Two backup cells and a small circuit board must come out of a robot's cable box in one piece, so that a fitter can change a cell. This part closes the opening and carries them on its inner face. From the opening's centre: the opening is 56 mm wide and 90 high, in a flat pad with M4 threads at ±22 across and ±50 up. The cells are 14.5 mm in diameter and 50 long, side by side and upright, centred 16 mm up under a strap that takes M3 screws 44 mm apart. The board, 52 × 28 mm, is centred 28 mm down and has two holes 43 mm apart, 20 mm down; its underside must be clear of metal. Dusty hall, IP50; 300 a year.

The cells and board weigh little, so a flat steel cover is enough. I cut it by laser from 3 mm DC01. That gives the M3 strap screws one diameter of thread and keeps the cover flat on its pad without a gasket.

At 68 × 112 mm it overlaps the opening by 6 mm at the sides and 11 at the ends, where the four 4.5 mm screw holes lie. The strap's two M3 threads are at ±22 mm, 16 up. For the board there are two 4.2 mm holes at ±21.5, 20 down, which take press-in standoffs, so nothing stands proud outside and no nut can fall into the box. Everything mounted lies inside the opening's outline, so the loaded panel draws straight out.

The part in build123d (millimetres):

```python
"""Battery panel."""

import math
from typing import NamedTuple
from build123d import *

CUT = Mode.SUBTRACT


def sin(degrees):
    return math.sin(math.radians(degrees))


def cos(degrees):
    return math.cos(math.radians(degrees))


def top(z, x=0, y=0):
    return Plane((x, y, z), (1, 0, 0), (0, 0, 1))


def far(y, x=0, z=0):
    return Plane((x, y, z), (1, 0, 0), (0, 1, 0))


def grid(xs, ys):
    return [(x, y) for x in xs for y in ys]


def both(size):
    return -size, size


class Bore(NamedTuple):
    """Round steps (diameter, depth) into a face; a step of depth 0 is the facing cut. Seats fit a part, and have a lead-in. An island is left standing in the middle."""
    face: Plane
    steps: list
    seats: tuple = ()
    island: float = 0


class Flat(NamedTuple):
    """A milled face or pocket with round corners."""
    face: Plane
    w: float
    h: float
    r: float = 10
    depth: float = 0


class Holes(NamedTuple):
    """A pattern of holes: "drill", "ream" and "tap through" go through; "flat drill", "blind drill", "blind ream" and "tap" are blind. Spot: (diameter, depth) of a counterbore."""
    face: Plane
    at: list
    d: float
    depth: float
    kind: str = "drill"
    spot: tuple = ()


class Notch(NamedTuple):
    """A zero mark: a slot milled along a radius of the face. At zero, one key lies in the notches of both links."""
    face: Plane
    angle: float
    start: float
    end: float
    depth: float = 4

    @property
    def plane(self):
        return Plane(self.face.origin, self.face.x_dir * cos(self.angle) + self.face.y_dir * sin(self.angle), self.face.z_dir)


class PinSlot(NamedTuple):
    """A blind slot along the face's -x radius. Its flanks take a dowel, and its length leaves the centring to the spigot."""
    face: Plane
    radius: float
    width: float
    depth: float


PITCH = {3: 0.5, 4: 0.7, 5: 0.8, 6: 1, 8: 1.25, 10: 1.5, 12: 1.75, 14: 2}
CORE = {3: 2.5, 4: 3.3, 5: 4.2, 6: 5, 8: 6.8, 10: 8.5, 12: 10.2, 14: 12}
CLEAR = {3: 3.4, 4: 4.5, 5: 5.5, 6: 6.6, 8: 9, 10: 11, 14: 15.5}
OVER = 5
LEAD = 0.5
LID_T = 3
JIG_POINT = 0.3  # a 118 degree drill's point, in diameters
PIN_ROOM = 0.5
NOTCH_W = 3
BOX_Z = 74
PANEL, PANEL_X, PANEL_Y = (68, 112), 288, 131
BOX_PANEL_TAPS = Holes(far(PANEL_Y, PANEL_X, BOX_Z), grid(both(22), both(50)), 4, 9, "tap through")
CELL_Y = 16
STRAP_SPAN = 44
BOARD_Y = -28
BOARD_HOLES = [(-21.5, 8), (21.5, 8)]
STANDOFF = (4.2, 8)


def spin(plane, profile, mode=Mode.ADD):
    """Revolves (radius, height) points about the plane's normal."""
    with BuildSketch(Plane(plane.origin, plane.x_dir, -plane.y_dir)) as section:
        Polygon(*profile, align=None)
    return revolve(section.sketch, Axis(plane.origin, plane.z_dir), mode=mode)


def oblong(plane, w, h, r=0):
    with BuildSketch(plane) as outline:
        RectangleRounded(w, h, r) if r else Rectangle(w, h)
    return outline.sketch


def pad(plane, w, h, r, height, mode=Mode.ADD, draft=0):
    """A rectangle with round corners, raised from the plane."""
    if not draft:
        return extrude(oblong(plane, w, h, r), height, plane.z_dir, mode=mode)
    less = 2 * abs(height) * sin(draft) / cos(draft)
    return loft([oblong(plane, w, h, r), oblong(plane.offset(height), w - less, h - less, r)], ruled=True, mode=mode)


def slot(plane, start, end, width, height, mode=CUT):
    """A slot with round ends, whose centres lie on the plane's x axis."""
    with BuildSketch(on(plane, (start + end) / 2, 0)) as outline:
        SlotCenterToCenter(end - start, width)
    extrude(outline.sketch, height, plane.z_dir, mode=mode)


def on(plane, x, y, z=0):
    """The plane moved to a point of its own."""
    return Plane(plane.from_local_coords((x, y, z)), plane.x_dir, plane.z_dir)


def tip(d):
    """Length of a 140 degree drill point."""
    return d / 2 * sin(20) / cos(20)


def drilled_depth(holes):
    return holes.depth + (3 * PITCH[holes.d] if holes.kind == "tap" else 2)


def hole_profile(holes):
    r = holes.d / 2
    points = [(0, OVER), (holes.spot[0] / 2, OVER), (holes.spot[0] / 2, -holes.spot[1]), (r, -holes.spot[1])] if holes.spot else [(0, 1), (r, 1)]
    if holes.kind in ("tap", "blind ream"):
        core, deep = CORE[holes.d] if holes.kind == "tap" else holes.d - 0.2, drilled_depth(holes)
        return points + [(r, -holes.depth), (core / 2, -holes.depth), (core / 2, -deep), (0, -deep - tip(core))]
    end = holes.depth + (holes.kind != "flat drill")
    return points + [(r, -end), (0, -end - JIG_POINT * holes.d * (holes.kind == "blind drill"))]


def bore_profile(bore):
    points, mouth = [(bore.island / 2, OVER)], OVER
    for d, depth in bore.steps:
        if d in bore.seats:
            edge = min(mouth, 0)
            points += [(d / 2 + LEAD, mouth)] * (mouth > edge) + [(d / 2 + LEAD, edge), (d / 2, edge - LEAD)]
        else:
            points.append((d / 2, mouth))
        points.append((d / 2, mouth := -depth))
    return points + [(bore.island / 2, mouth)]


def machine(*features):
    """Cuts bores, flats, notches, slots and hole patterns from the piece in hand."""
    for feature in features:
        if isinstance(feature, Bore):
            spin(feature.face, bore_profile(feature), CUT)
        elif isinstance(feature, Flat):
            pad(feature.face.offset(-feature.depth), feature.w, feature.h, feature.r, feature.depth + OVER, CUT)
        elif isinstance(feature, Notch):
            slot(feature.plane.offset(-feature.depth), feature.start, feature.end, NOTCH_W, feature.depth + 1)
        elif isinstance(feature, PinSlot):
            slot(feature.face.offset(-feature.depth), -feature.radius - PIN_ROOM, PIN_ROOM - feature.radius, feature.width, feature.depth + 1)
        else:
            tool = spin(Plane.XY, hole_profile(feature), Mode.PRIVATE)
            with Locations(*seats(feature.face, feature.at)):
                add(tool, mode=CUT)


def seats(plane, points, lift=0):
    return [plane.location * Pos(x, y, lift) for x, y in points]


def pierce(points, d):
    with Locations(*points):
        Circle(d / 2, mode=CUT)


STRAP_TAPS = Holes(top(LID_T), grid(both(STRAP_SPAN / 2), (CELL_Y,)), 3, LID_T, "tap through")
STANDOFF_HOLES = Holes(top(LID_T), [(x, BOARD_Y + y) for x, y in BOARD_HOLES], STANDOFF[0], LID_T)

with BuildPart() as panel:
    with BuildSketch():
        RectangleRounded(*PANEL, 5)
        pierce(BOX_PANEL_TAPS.at, CLEAR[4])
    extrude(amount=LID_T)
    machine(STRAP_TAPS, STANDOFF_HOLES)

result = panel.part
```
